- Rear half of a small toy astronaut; it closes the body over his limbs and carries a removable backpack. Heights are from his soles, z forward from the seam.
- Front half: a 4.6 mm boss with a 1.75 mm pilot hole ends at height 25.3, z = −1.4. A 2 mm socket, 4.5 mm deep, opens at the seam at height 38.6.
- Screw: tapping, 2.2 x 6.5 mm, with a head 4.2 mm wide and 1.83 mm high.
- Limb pegs, 3 mm with 4 mm heads, lie across the seam: arms at height 29.4, x = ±6.6, 1.3 mm from side face to head; legs at height 15.7, x = ±2.2, 1.1 mm to the head. Ribs in the front half's seats overlap the pegs by 0.2 mm and press them against this half. Pull: 70 N.
- Backpack: seats at z = −4.5. Two prongs at height 30, x = ±2.3, are 1 mm thick and 2.6 mm wide, with 0.35 mm barbs on their outer sides that catch 3.25 mm past the seat. They need room to bend inward.
- 60,000 needed yearly.

This half has to clamp the limbs and also give the pack something to grip. The shell is ABS with a 1.2 mm wall, 1 mm at the crotch, parted at the seam; pins of the mould form the screw's well and the pack's slots, so it draws straight.

The screw enters from behind through a 4.8 mm well, where the backpack hides it. Inside, a shallow recess of 4.7 mm fits over the front's boss, and a 1.8 mm pin enters the helmet's socket. Together they line up the halves before the screw pulls them shut.

Behind the pack the wall is thickened to 3.2 mm, so that the barbs catch just past its inner face. The slots' outer edges are 2.7 mm from the middle, against 2.8 mm on the prongs, so the prongs stay lightly pressed and the pack doesn't rattle. On the inner side there is 0.55 mm of room, and a barb needs 0.45 mm to pass. The slots flare toward the mouth, to guide a child's aim.

CAD program (CadQuery, mm):

```python
"""Torso back."""

from math import radians, tan
import cadquery as cq

DRAFT = 0.7
SLIP = 0.2  # by which a slot is wider than its prong
CLEAR_D = 2.4
BOSS_D = 4.6
WELL_D = 4.8
TORSO_W, TORSO_D, WAIST_Z, NECK_Z, SUIT_WALL = 13.2, 9, 18.8, 32.8, 1.2
HELMET_Z, HELMET_R, EAR_POD_X, BELT_Z, BELT_H = 38.6, 6.1, 7.3, 20.6, 2.2
CROTCH_W = 4.4
CROTCH_R = 3.1
HIP_Z = 15.7
SHOULDER_Z = 29.4
LEG_X = 5
LIMB_PEG_D = 3
HELMET_PIN_D = 1.8
CHEST_Z = 25.3
SUIT_SEAT = 2.6
PRONG_X = 2.3
PRONG_Z = 30
PRONG_T = 1
PRONG_W = 2.6
PRONG_GRIP = 0.1
PRONG_BARB = 0.35
PACK_SOCKET = 3.2


def spun(points, plane="XY"):
    """A solid of revolution from (radius, height) points, about Y (plane XY) or Z (plane XZ)."""
    return cq.Workplane(plane).polyline(points).close().revolve(360, (0, 0, 0), (0, 1, 0))


def pad(width, length, z0, z1, at=(0, 0), corner=0, lean=DRAFT):
    """A rectangular block that tapers from z0 up to z1."""
    base = cq.Sketch().rect(width, length)
    if corner:
        base = base.vertices().fillet(corner)
    return cq.Workplane("XY", origin=(*at, z0)).placeSketch(base).extrude(z1 - z0, taper=lean)


def pin(d, z0, z1, at=(0, 0), lean=DRAFT, lead=0):
    """A round boss that tapers from z0 toward z1, with a lead-in at its end."""
    r0, r1, way = d / 2, d / 2 - abs(z1 - z0) * tan(radians(lean)), 1 if z1 > z0 else -1
    end = [(r1, z1 - way * lead), (r1 - lead, z1)] if lead else [(r1, z1)]
    return spun([(0, z0), (r0, z0), *end, (0, z1)], "XZ").translate((*at, 0))


def socket(d, z0, z1, at=(0, 0), lead=0.3):
    """A seat for a pin, from its chamfered mouth at z0 to z1."""
    way = 1 if z1 > z0 else -1
    points = [(0, z0), (d / 2 + lead, z0), (d / 2, z0 + way * lead), (d / 2, z1), (0, z1)]
    return spun(points, "XZ").translate((*at, 0))


def ball(r):
    """The helmet's sphere, with its poles on Y."""
    return cq.Workplane("XZ", origin=(0, HELMET_Z, 0)).sphere(r)


def front(body):
    """The part of a body in front of the seam."""
    return body.intersect(cq.Workplane("XY").box(40, 120, 20, centered=(True, True, False)))


def barrel(width, height, depth, middle, corner):
    """Half of a drafted band round the torso, with round flanks."""
    return pad(width, height, 0, depth, (0, middle), lean=1).faces(">Z").edges("|Y").fillet(corner)


def suit(wall=0):
    """Front half of helmet, chest and crotch as one body; with a wall, the room inside."""
    thin = min(wall, 1)
    chest = (
        barrel(TORSO_W - 2 * wall, NECK_Z - WAIST_Z - 2 * wall, TORSO_D / 2 - wall, (WAIST_Z + NECK_Z) / 2, 2.6 - wall)
        .faces(">Y").edges("not <Z").fillet(1.6 - wall)
    )
    r = CROTCH_R - thin
    crotch = (
        cq.Workplane("YZ", origin=(-CROTCH_W, 0, 0))
        .moveTo(WAIST_Z + 2, -r)
        .lineTo(HIP_Z, -r)
        .threePointArc((HIP_Z - r, 0), (HIP_Z, r))
        .lineTo(WAIST_Z + 2, r)
        .close()
        .extrude(2 * CROTCH_W)
        .intersect(pad(CROTCH_W - 2 * thin, 20, 0, TORSO_D, (0, HIP_Z)))
    )
    neck = cq.Workplane("XZ", origin=(0, NECK_Z + 2, 0)).circle(3.9 - wall).extrude(4)
    return front(chest.union(crotch).union(ball(HELMET_R - wall)).union(neck))


def limb_seat(z, width):
    """Half bore for a limb's peg, relieved at its crown."""
    r = LIMB_PEG_D / 2 + 0.02
    bore = cq.Workplane("YZ", origin=(-width / 2, z, 0)).circle(r).extrude(width)
    return bore.union(pad(width, 1.3, 0, r + 0.15, (0, z), lean=0))


def torso_shell():
    """The shell in front of the seam, with belt, ear pods, crest and the seats for the limbs."""
    half = suit().union(barrel(TORSO_W + 0.6, BELT_H, TORSO_D / 2 + 0.3, BELT_Z, 2.9))
    pod = spun([(0, 4), (2.9, 4), (2.9, EAR_POD_X - 1.2), (2.3, EAR_POD_X - 0.9), (1.9, EAR_POD_X - 0.2), (0, EAR_POD_X)])
    for turn in (90, -90):
        half = half.union(pod.rotate((0, 0, 0), (0, 0, 1), turn).translate((0, HELMET_Z, 0)))
    crest = ball(HELMET_R + 0.3).intersect(pad(3.8, 6, 0, 8, (0, HELMET_Z + 6.8), lean=2))
    hips = (
        cq.Workplane("XY")
        .center(0, WAIST_Z - 1)
        .rect(2 * LEG_X - 1, 2.8)
        .extrude(CROTCH_R - 0.2)
        .cut(
            cq.Workplane("XY")
            .pushPoints([(s * (CROTCH_W / 2 + 2.5), WAIST_Z - 2.4) for s in (-1, 1)])
            .circle(2.65)
            .extrude(CROTCH_R)
        )
    )
    half = half.union(crest).union(hips).cut(suit(SUIT_WALL))
    for z in (SHOULDER_Z, HIP_Z):
        half = half.cut(limb_seat(z, 2 * TORSO_W))
    return front(half)


def prong_slot(side):
    """Slot for a prong of the backpack, flared toward its mouth, with room for the prong to bend inward."""
    width, end = PRONG_T + PRONG_BARB + 0.1, PACK_SOCKET - TORSO_D / 2
    flare = 2 * PACK_SOCKET * tan(radians(3))
    at = (side * (PRONG_X + PRONG_T / 2 - PRONG_GRIP - width / 2), PRONG_Z)
    return pad(width + flare, PRONG_W + SLIP + flare, -TORSO_D / 2, end, at, lean=3)


# Screw well, helmet pin and the backpack's sockets
face, seam = -TORSO_D / 2, SUIT_WALL - SUIT_SEAT
back = (
    torso_shell()
    .rotate((0, 0, 0), (0, 1, 0), 180)
    .union(pin(WELL_D + 2.2, face + 1, seam + 0.8, (0, CHEST_Z)))
    .cut(socket(BOSS_D + 0.1, seam + 0.8, seam, (0, CHEST_Z), 0.1))
    .cut(pin(WELL_D, face, -SUIT_SEAT, (0, CHEST_Z)))
    .cut(pin(CLEAR_D, -SUIT_SEAT, seam, (0, CHEST_Z), 0))
    .union(pin(2.8, 1 - HELMET_R, 0, (0, HELMET_Z)))
    .union(pin(HELMET_PIN_D, 0, 2.5, (0, HELMET_Z), lead=0.3))
    .union(pad(2 * PRONG_X + PRONG_T + 2, 4.6, face + 1, face + PACK_SOCKET, (0, PRONG_Z), 1))
    .cut(prong_slot(-1))
    .cut(prong_slot(1))
)

result = back
```
